- A fixed sight that shows when a robot's column stands at zero. A fitter lines it up by eye with a mark on the turning part.
- Measured from the column's axis and the fixed ring's top face.
- Seat: a flat pad 36 wide, from 120 to 163 out, with two M5 threads 152 out and 16 apart.
- The mark: a 4 mm upright slot in the outer face of a block, 141.5 out, ending 29 above the pad.
- Turning neighbours: a round case of radius 128 beside it, and a stop bar that sweeps over it 27 above the pad.
- No load but knocks. Overspray, wiped off with solvent.
- 300 a year.

This is a small angle that has to stay put and be easy to read. I cut it by laser from 4 mm S355 and bend it once, which needs no tooling of its own; then it is painted.

The upright is 25 mm high. That leaves 2 mm under the sweeping bar and 4 mm under the marked block, close enough to sight across. Its inner face stands 129.5 mm from the axis, 1.5 mm clear of the turning case. A V-notch 6 mm wide and 5 mm deep in the top edge points at the slot.

The foot is 32 by 33 mm and stays within the pad. Its two 5.5 mm holes lie far enough out that the M5 heads miss the bend, whose inner radius is 8 mm, twice the thickness.

The part in build123d (millimetres):

```python
"""Zero bracket. The J1 index: an angle with a sighting notch, built on the neck ring's top face."""

from collections import namedtuple
from build123d import *

STOCK = 3                                  # machining stock on castings
LEAD = 0.5                                 # lead-in chamfer
PITCH = {3: 0.5, 4: 0.7, 5: 0.8, 6: 1, 8: 1.25, 10: 1.5, 12: 1.75, 9.7: 0.907, 16: 1.5, 16.7: 1.337, 36: 1.5}
CORE = {3: 2.5, 4: 3.3, 5: 4.2, 6: 5, 8: 6.8, 10: 8.5, 12: 10.2, 9.7: 8.8, 16: 14.5, 16.7: 15.25, 36: 34.5}
CLEAR = {3: 3.4, 4: 4.5, 5: 5.5, 6: 6.6, 8: 9, 10: 11, 12: 13.5}
COUNTERBORE = {3: 6.5, 4: 8, 5: 10, 6: 11, 8: 15, 10: 18, 12: 20}
X, Y, Z = Vector(1, 0, 0), Vector(0, 1, 0), Vector(0, 0, 1)
CENTRE = ((0, 0),)
Holes = namedtuple("Holes", "face at d depth kind head sunk", defaults=("through", 0, 0))
Seat = namedtuple("Seat", "face d depth cored fit at", defaults=(0, False, CENTRE))
Flat = namedtuple("Flat", "face x0 x1 y0 y1 stock", defaults=(STOCK + 1,))
Spigot = namedtuple("Spigot", "face d depth outer")
Pocket = namedtuple("Pocket", "face long wide depth corner")
Groove = namedtuple("Groove", "face d wide outer")


def face(normal, x=0, y=0, z=0):
    return Plane((x, y, z), Y if abs(normal.X) > 0.99 else X, normal)


def grid(xs, ys):
    return tuple((x, y) for x in xs for y in ys)


def clearance(on, at, size, depth, sunk=0):
    return Holes(on, at, CLEAR[size], depth, "through", COUNTERBORE[size] if sunk else 0, sunk)


def revolved(points):
    """A solid of revolution about Z from (radius, z) corners."""
    return Solid.revolve(Face(Wire.make_polygon([(r, 0, z) for r, z in points])), 360, Axis.Z)


def pocket_room(f):
    with BuildPart(mode=Mode.PRIVATE) as room:
        with BuildSketch(Plane.XY.offset(-f.depth)):
            if f.wide > 2 * f.corner:
                RectangleRounded(f.long, f.wide, f.corner)
            else:
                SlotOverall(f.long, f.wide)
        extrude(amount=f.depth + 1)
    return room.part.solid()


def cutter(f):
    """The room that one feature takes out, about its own origin."""
    if isinstance(f, Flat):
        return Solid.make_box(f.x1 - f.x0, f.y1 - f.y0, f.stock, Plane((f.x0, f.y0, 0)))
    if isinstance(f, Pocket):
        return pocket_room(f)
    r = f.d / 2
    if isinstance(f, Groove):
        return revolved([(r, 0), (f.outer / 2, 0), (f.outer / 2, f.wide), (r, f.wide)])
    if isinstance(f, Spigot):
        return revolved([(r - LEAD, 0), (f.outer / 2, 0), (f.outer / 2, -f.depth), (r, -f.depth), (r, -LEAD)])
    if isinstance(f, Seat):
        mouth = [(r + LEAD, 0), (r, -LEAD)] if f.fit else [(r, 0)]
        return revolved([(0, 0), *mouth, (r, -f.depth), (0, -f.depth)])
    if f.kind == "tapped":
        core, end = CORE[f.d] / 2, f.depth + 2 * PITCH[f.d]
        return revolved([(0, 1), (r, 1), (r, -f.depth), (core, -f.depth), (core, -end), (0, -end)])
    mouth = [(0, 0), (f.head / 2, 0), (f.head / 2, -f.sunk), (r, -f.sunk)] if f.head else [(0, 1), (r, 1)]
    return revolved([*mouth, (r, -f.depth), (0, -f.depth - 0.3 * f.d * (f.kind == "blind"))])


def machine(*features):
    """Cuts the features from the part that is being built."""
    for f in features:
        with Locations(f.face), Locations(*getattr(f, "at", CENTRE)):
            add(cutter(f), mode=Mode.SUBTRACT)


ZERO_SCREWS = grid((-8, 8), (-152,))
BRACKET_R = 8
BRACKET_T, BRACKET_W, BRACKET_Y, BRACKET_FOOT, BRACKET_HIGH = 4, 32, -129.5, 33, 25
NOTCH = 3, 5

t, y = BRACKET_T, BRACKET_Y
with BuildPart() as bracket:
    with BuildSketch(Plane.YZ) as angle:
        Polygon((y - BRACKET_FOOT, 0), (y, 0), (y, BRACKET_HIGH), (y - t, BRACKET_HIGH), (y - t, t), (y - BRACKET_FOOT, t), align=None)
        for corner, r in (((y, 0), BRACKET_R + t), ((y - t, t), BRACKET_R)):
            fillet(angle.vertices().sort_by_distance(corner)[0], r)
    extrude(amount=BRACKET_W / 2, both=True)
    with BuildSketch(Plane.XZ):
        Polygon((-NOTCH[0], BRACKET_HIGH), (0, BRACKET_HIGH - NOTCH[1]), (NOTCH[0], BRACKET_HIGH), align=None)
    extrude(amount=-2 * y, mode=Mode.SUBTRACT)
    machine(clearance(face(Z, z=t), ZERO_SCREWS, 5, t))

result = bracket.part
```
